A ten-tooth timing pulley needs something at each end to keep its belt from walking off. It is the same part at both ends, 6,000 a year.

Take the end face of the teeth as datum. The pulley is aluminium, 15.66 mm over the teeth, and the faces are 11.2 mm apart. From each face a round stub of 10.98 mm stands out by 1.4 mm; its rim can be worked. The belt is 9.5 mm wide and its back runs about 1 mm above the tooth tips. It may come in slightly askew, and it rubs against whatever guides it, at up to 4,000 rpm and with many reversals. Dry air, some paper dust.

The belt rubs here all its life, so I use steel on the aluminium pulley: a disc stamped from 0.8 mm DC01, tumbled so that no burr cuts the belt, and zinc plated.

The bore of 11 mm slips over the stub. With 0.8 mm of sheet on it, 0.6 mm of the stub still stands out, enough to stake over the rim. No screw or glue is needed.

The disc lies flat against the teeth up to a diameter of about 16.5 mm, a little past their tips, so the grooves are closed at the ends. From there to 22 mm it flares outward by 0.7 mm. A belt that comes in askew meets a slope and is led back, where a square edge would shave it. At 22 mm the flange stands 3.2 mm above the tooth tips, about 2 mm higher than the belt's back, so the belt can't climb over it.

The model, in build123d:

```python
"""Pulley flange."""

from build123d import *

FLANGE_D = 22
FLANGE_BORE = 11
FLANGE_T = 0.8
FLANGE_FLAT_D = 17.5
FLANGE_FLARE = 0.7


def section(points, rounds=()):
    """Half section of a round piece through (radius, z) points; rounds: (point's index, radius)."""
    with BuildSketch(Plane.XZ) as half:
        Polygon(*points, align=None)
        for k, radius in rounds:
            fillet(half.vertices().sort_by_distance((*points[k], 0))[0], radius)
    return half.sketch


def flange_face(z=0.0):
    return [(FLANGE_BORE / 2, z), (FLANGE_FLAT_D / 2, z), (FLANGE_D / 2, z + FLANGE_FLARE)]


with BuildPart() as flange:
    revolve(section(flange_face() + flange_face(FLANGE_T)[::-1], [(1, 4 * FLANGE_T), (4, 3 * FLANGE_T)]), Axis.Z)

result = flange.part
```
